- Carries the rotor of a 1 kW motor at 2,800 rpm and drives the first gear stage.
- All positions are from the gear end.
- Mating wheel: 53 teeth, module 1, helix 15.3 degrees left-hand, profile shift -0.3, centre distance 35.25, at 1 to 15. Ratio 3.53.
- Front bearing 20 x 42 x 12 at 30 to 42, located both ways; the gear end is pushed through it.
- Rotor core: bore 20, at 88 to 208, pressed on from the other end.
- Rear bearing 15 x 35 x 11 at 241 to 252.
- Torque 3.4 N m, 13.5 at starting; the tooth force is then about 1,860 N.
- Oil bath; 2,000 a year.

The ratio needs 15 teeth. A separate pinion that small would have little metal left round a bore, so I cut the teeth on the shaft itself. 16MnCr5 is turned, hobbed, case hardened, and ground on the bearing seats.

Unshifted, 15 teeth would be slightly undercut, so the profile is shifted out by 0.3. The tips then lie on 18.2 and still pass through the 20 mm bearing.

Behind the teeth a neck of 13, just under their root, lets a hob of 32 run out; the usual 50 would nick the shoulder behind it. The pinion overhangs, and at the neck's end 1,860 N × 18.5 mm = 34 N m gives 160 MPa at starting. A radius of 2 eases that corner.

A collar of 25 stops the front bearing on one side and the core on the other; a circlip holds the bearing's front. The core's seat is only 0.01 tight, which tolerance could use up, so it is knurled to hold the torque: two bands of DIN 82 RAA 0.5, each 10 long and 12 in from an end of the seat. They are rolled before hardening, and their crests, at 20.26, bite into the core's bore. Beyond the seat the shaft steps down to 19 and 15.

CAD program (FreeCAD, mm):

```python
"""Rotor shaft. The helical pinion is cut on its end, and the rotor core's seat is knurled."""

import math
import FreeCAD as App
import Part
from FreeCAD import Vector

ROTOR_FIT = 0.01  # the plain of the rotor core's seat only guides it: the knurls hold it
BEARING_FIT = 0.012  # interference of ground bearing seats
DRIVE_BEARING = (20, 42, 12)  # 6004
TAIL_BEARING = (15, 35, 11)  # 6202
SHAFT_CLIPS = {30: (1.5, 28.6, 1.6, 5, 3.5), 20: (1.2, 19, 1.3, 4, 2.6), 17: (1, 16.2, 1.1, 3.8, 2.3), 15: (1, 14.3, 1.1, 3.6, 2.2)}  # DIN 471
CENTRE_HOLE_L = 3  # 60 degrees
CENTRE_HOLE_D = 2 * CENTRE_HOLE_L * math.tan(math.radians(30))
PRESSURE_ANGLE, BACKLASH = 20, 0.08
INPUT_MODULE, ROTOR_TEETH, WHEEL_TEETH, INPUT_SHIFT = 1, 15, 53, 0.3
OUTPUT_MODULE = 1.5
PINION_TEETH = 25
RIM_TEETH = 72
CENTRES = OUTPUT_MODULE * (RIM_TEETH - PINION_TEETH) / 2
HELIX = math.degrees(math.acos(INPUT_MODULE * (ROTOR_TEETH + WHEEL_TEETH) / 2 / CENTRES))
ROTOR_PINION_W = 16
WHEEL_W = 14
WHEEL_HUB_L = 4


def pitch_d(module, teeth, helix=0):
    return module * teeth / math.cos(math.radians(helix))


FLANGE_T = 7
GEARBOX_Z = 62
GEARBOX_L = 84
GEARBOX_BOSS_L = 56
WHEEL_Z = GEARBOX_Z + GEARBOX_BOSS_L + 2
SHIELD_Z = GEARBOX_Z + GEARBOX_L
CASING_Z = SHIELD_Z + FLANGE_T
CASING_L = 196
FLANGE_Z = CASING_Z + CASING_L
TAIL_BEARING_Z = 15
STACK_L = 120
STACK_Z = FLANGE_Z - 18 - STACK_L  # where the rotor core starts
ROTOR_BORE = 20
ROTOR_Z = WHEEL_Z + WHEEL_HUB_L - (ROTOR_PINION_W - WHEEL_W) / 2
ROTOR_NECK_D, ROTOR_COLLAR_D, DRIVE_SEAT_D, TAIL_SEAT_D = 13, 25, DRIVE_BEARING[0] + BEARING_FIT, TAIL_BEARING[0] + BEARING_FIT
ROTOR_DRIVE_SEAT, ROTOR_STACK_SEAT, ROTOR_TAIL_SEAT = CASING_Z - ROTOR_Z, STACK_Z - ROTOR_Z, FLANGE_Z + TAIL_BEARING_Z - ROTOR_Z
ROTOR_NECK_END, ROTOR_COLLAR, ROTOR_L = ROTOR_DRIVE_SEAT - 3.5, ROTOR_DRIVE_SEAT + DRIVE_BEARING[2], ROTOR_TAIL_SEAT + TAIL_BEARING[2]
ROTOR_NECK_R = 2  # where the overhung pinion bends the neck most
KNURL_PITCH, KNURL_L, KNURL_INSET = 0.5, 10, 12  # DIN 82 RAA 0.5, a band near each end of the core's seat, rolled before hardening
SEAT_CHAMFER = 0.5


def tooth_outline(module, teeth, shift=0, helix=0, addendum=1, dedendum=1.25, backlash=BACKLASH):
    """The transverse section of involute teeth, with one tooth on +x."""
    pitch_r = pitch_d(module, teeth, helix) / 2
    angle = math.atan(math.tan(math.radians(PRESSURE_ANGLE)) / math.cos(math.radians(helix)))
    base_r, tip_r, root_r = pitch_r * math.cos(angle), pitch_r + module * (addendum + shift), pitch_r - module * (dedendum - shift)
    half_at_base = (math.pi / 2 + 2 * shift * math.tan(math.radians(PRESSURE_ANGLE))) / teeth - backlash / 2 / pitch_r + math.tan(angle) - angle

    def flank(r, side, turn=0):
        roll = math.acos(min(1, base_r / r))
        a = side * (half_at_base - math.tan(roll) + roll) + turn
        return Vector(r * math.cos(a), r * math.sin(a), 0)

    radii = [root_r + (tip_r - root_r) * i / 5 for i in range(6)]
    rising, falling = Part.BSplineCurve(), Part.BSplineCurve()
    rising.interpolate([flank(r, -1) for r in radii])
    falling.interpolate([flank(r, 1) for r in radii[::-1]])
    tooth = [rising.toShape(),
             Part.Arc(flank(tip_r, -1), Vector(tip_r, 0, 0), flank(tip_r, 1)).toShape(),
             falling.toShape(),
             Part.LineSegment(flank(root_r, 1), flank(root_r, -1, 2 * math.pi / teeth)).toShape()]
    return Part.Wire([edge.rotated(Vector(0, 0, 0), Vector(0, 0, 1), 360 * i / teeth) for i in range(teeth) for edge in tooth])


def helical_teeth(teeth, shift, helix, width):
    """Teeth of the input stage, with one on +x at half their width."""
    twist = math.degrees(2 * width * math.tan(math.radians(helix)) / pitch_d(INPUT_MODULE, teeth, helix))
    section = tooth_outline(INPUT_MODULE, teeth, shift, helix).rotated(Vector(0, 0, 0), Vector(0, 0, 1), -twist / 2)
    spine = Part.Wire([Part.makeLine(Vector(0, 0, 0), Vector(0, 0, width))])
    sweep = Part.BRepOffsetAPI.MakePipeShell(spine)
    sweep.setAuxiliarySpine(Part.makeHelix(360 / twist * width, width, 1), True, 0)
    sweep.add(section)
    sweep.build()
    sweep.makeSolid()
    return sweep.shape()


def knurl(seat_d, start):
    """The crests that knurling raises on a seat. The valleys between them are drawn level with the seat."""
    ridges = round(math.pi * seat_d / KNURL_PITCH)
    radii = (seat_d - KNURL_PITCH / 2) / 2, (seat_d + KNURL_PITCH / 2) / 2  # valley and crest
    outline = [Vector(radii[i % 2] * math.cos(math.pi * i / ridges), radii[i % 2] * math.sin(math.pi * i / ridges), start) for i in range(2 * ridges)]
    return Part.Face(Part.makePolygon(outline + outline[:1])).extrude(Vector(0, 0, KNURL_L))


# Half section as (diameter, z), from the top of the neck fillet round to its foot
clip_groove_d, clip_groove_w = SHAFT_CLIPS[DRIVE_BEARING[0]][1:3]
corners = [
    (ROTOR_NECK_D + 2 * ROTOR_NECK_R, ROTOR_NECK_END),
    (DRIVE_SEAT_D - 2 * SEAT_CHAMFER, ROTOR_NECK_END),
    (DRIVE_SEAT_D, ROTOR_NECK_END + SEAT_CHAMFER),
    (DRIVE_SEAT_D, ROTOR_DRIVE_SEAT - clip_groove_w),
    (clip_groove_d, ROTOR_DRIVE_SEAT - clip_groove_w),
    (clip_groove_d, ROTOR_DRIVE_SEAT),
    (DRIVE_SEAT_D, ROTOR_DRIVE_SEAT),
    (DRIVE_SEAT_D, ROTOR_COLLAR),
    (ROTOR_COLLAR_D, ROTOR_COLLAR),
    (ROTOR_COLLAR_D, ROTOR_STACK_SEAT),
    (ROTOR_BORE + ROTOR_FIT, ROTOR_STACK_SEAT),
    (ROTOR_BORE + ROTOR_FIT, ROTOR_STACK_SEAT + STACK_L),
    (ROTOR_BORE - 1, ROTOR_STACK_SEAT + STACK_L + 2),
    (ROTOR_BORE - 1, ROTOR_TAIL_SEAT),
    (TAIL_SEAT_D, ROTOR_TAIL_SEAT),
    (TAIL_SEAT_D, ROTOR_L - SEAT_CHAMFER),
    (TAIL_SEAT_D - 2 * SEAT_CHAMFER, ROTOR_L),
    (CENTRE_HOLE_D, ROTOR_L),
    (0, ROTOR_L - CENTRE_HOLE_L),
    (0, ROTOR_PINION_W),
    (ROTOR_NECK_D, ROTOR_PINION_W),
    (ROTOR_NECK_D, ROTOR_NECK_END - ROTOR_NECK_R),
]
points = [Vector(d / 2, 0, z) for d, z in corners]
fillet_centre = Vector(ROTOR_NECK_D / 2 + ROTOR_NECK_R, 0, ROTOR_NECK_END - ROTOR_NECK_R)
fillet_middle = fillet_centre + Vector(-1, 0, 1) * (ROTOR_NECK_R / math.sqrt(2))
neck_fillet = Part.Arc(points[-1], fillet_middle, points[0]).toShape()
half_section = Part.Face(Part.Wire(Part.makePolygon(points).Edges + [neck_fillet]))

shaft = half_section.revolve(Vector(0, 0, 0), Vector(0, 0, 1), 360)
shaft = shaft.fuse(helical_teeth(ROTOR_TEETH, INPUT_SHIFT, HELIX, ROTOR_PINION_W))
for knurl_start in (ROTOR_STACK_SEAT + KNURL_INSET, ROTOR_STACK_SEAT + STACK_L - KNURL_INSET - KNURL_L):
    shaft = shaft.fuse(knurl(ROTOR_BORE + ROTOR_FIT, knurl_start))
shaft = shaft.cut(Part.makeCone(CENTRE_HOLE_D / 2, 0, CENTRE_HOLE_L))

result = shaft
Part.show(result)
```
